A fitter turns this part with a 4 x 0.8 flat screwdriver, to 1 N m, to close a wire clamp. Its tip stands on a fixed brass bar, the datum, and it turns without travelling while a cage with an M3.5 x 0.6 thread climbs it. The 4.05 long thread in the cage lies from 0.2 to 4.25 above the bar when open, and from 2.9 to 6.95 when shut. Above that a plastic block leaves a chamber, 7.6 x 8.4 in plan, from 8.0 to 10.2, with a hole of 3.9 below it and a well of 4.4 above. The part must stay captive there, even if it is forced on past fully open, when it pushes up with about 1,000 N. The yearly need is 120,000.

At 1 N m the screw pushes about 1,900 N on the bar, or 280 MPa over the thread's 6.8 mm². Boron steel 23MnB4 hardened to class 8.8 carries that easily. At this number the screw is headed in two blows, thread rolled and zinc plated.

The shank is 8.2 long, so the head sits just clear of the chamber's floor and the tip takes all the thrust. The thread runs to 7.3, past the highest position of the cage, and a plain neck of 3.1 follows.

The head is 7 across and 1.8 high, with 0.2 to the roof. It is much wider than the 4.4 well, so it cannot come out, and about 17 mm² of it bears on the plastic if forced. The slot is 0.95 wide and 0.9 deep, for the 0.8 blade.

CAD program (CadQuery, mm):

```python
"""Clamp screw. Slotted terminal screw; its tip is z = 0."""

import cadquery as cq

THREAD, PITCH, NECK, NECK_L, SHANK = 3.5, 0.6, 3.1, 0.9, 8.2
HEAD_D = 7
HEAD_H = 1.8
HEAD_R = 0.2
SLOT_W = 0.95
SLOT_H = 0.9

screw = (
    cq.Workplane("XZ")
    .polyline([
        (0, 0), (THREAD / 2 - PITCH / 2, 0), (THREAD / 2, PITCH / 2), (THREAD / 2, SHANK - NECK_L), (NECK / 2, SHANK - NECK_L),
        (NECK / 2, SHANK), (HEAD_D / 2, SHANK), (HEAD_D / 2, SHANK + HEAD_H), (0, SHANK + HEAD_H),
    ])
    .close()
    .revolve(360, (0, 0, 0), (0, 1, 0))
    .edges(cq.selectors.RadiusNthSelector(-1))
    .fillet(HEAD_R)
)

slot = cq.Workplane("XY", origin=(0, 0, SHANK + HEAD_H)).box(2 * HEAD_D, SLOT_W, 2 * SLOT_H)

result = screw.cut(slot)
```
